A folding solar panel, 1.6 mm thick, has a hinge leaf 0.7 mm thick under its edge. This part lies on the panel's other face, takes the leaf's two screws and holds down the hinge springs' legs. The screws are M1.6, 3 mm long, and come up through 2.6 mm holes, 12 mm apart and 2.3 mm from the panel's edge. Three legs of 0.5 mm wire come in across that edge and lie on the panel. Measured along the edge from midway between the screws, they are at 4.1 and 13.4 mm on one side and at 13.4 mm on the other. Each pushes away from the panel with about 4 N. Solar cells begin 5.2 mm from the edge, and when folded the satellite's skin is 1.9 mm above the panel. Eight are needed a year.

The screws are the problem: after leaf and panel only 0.7 mm of a 3 mm screw is left, which is two turns of thread. So the strip has two bosses, 2.5 mm across, that reach 1.3 mm down into the panel's holes. They bring the engagement to about 2 mm and also locate the strip. They stop 0.3 mm short of the leaf, so the screws clamp the panel and not the bosses.

The bar is 3.8 x 30.4 x 0.9 mm, which stays about 1 mm from the cells and from the skin. Grooves 0.55 mm deep and 1.2 mm wide take the legs, whose push lands on the grooves' roofs. There are four grooves for three legs, in a symmetric pattern, so the strip fits either way round. I mill it from 303 stainless, which cuts cleanly and carries an M1.6 thread better than aluminium.

CAD program (OpenSCAD, mm):

```openscad
// Inner nut strip.

$fn = 96;

EDGE_PITCH = 6;
FOLD_ROOM = 28;
STRIP_W = 3.8;
STRIP_L = 30.4;
STRIP_T = 0.9;
STRIP_BOSS = [2.5, 1.3];
STRIP_GROOVE = 0.55;
INNER_SCREWS = [-EDGE_PITCH, EDGE_PITCH];
FOLD_COILS = 16;
FOLD_PITCH = 0.508;
FOLD_COIL_L = FOLD_COILS * FOLD_PITCH;
FOLD_BAY = FOLD_ROOM / 3;
SIDES = [-1, 1];
eps = 0.01;

// A rounded rectangle, raised from z = 0 by its thickness.
module slab(width, length, radius, thickness) {
    linear_extrude(thickness)
        offset(r = radius)
            square([width - 2 * radius, length - 2 * radius], center = true);
}

// grooves: place and width of those that hold the springs' legs, on both halves.
module nut_strip(screws, grooves) {
    difference() {
        union() {
            slab(STRIP_W, STRIP_L, 0.5, STRIP_T);
            for (y = screws)
                translate([0, y, -STRIP_BOSS[1]])
                    cylinder(d = STRIP_BOSS[0], h = STRIP_BOSS[1] + eps);  // locates in the panel
        }
        for (groove = grooves, k = SIDES)
            translate([-STRIP_W / 2 - eps, k * groove[0] - groove[1] / 2, -eps])
                cube([STRIP_W + 2 * eps, groove[1], STRIP_GROOVE + eps]);
        for (y = screws)
            translate([0, y, -STRIP_BOSS[1] - eps])
                cylinder(d = 1.6, h = STRIP_T + STRIP_BOSS[1] + 2 * eps);
    }
}

nut_strip(INNER_SCREWS, [[FOLD_COIL_L / 2, 1.2], [FOLD_BAY + FOLD_COIL_L / 2, 1.2]]);
```
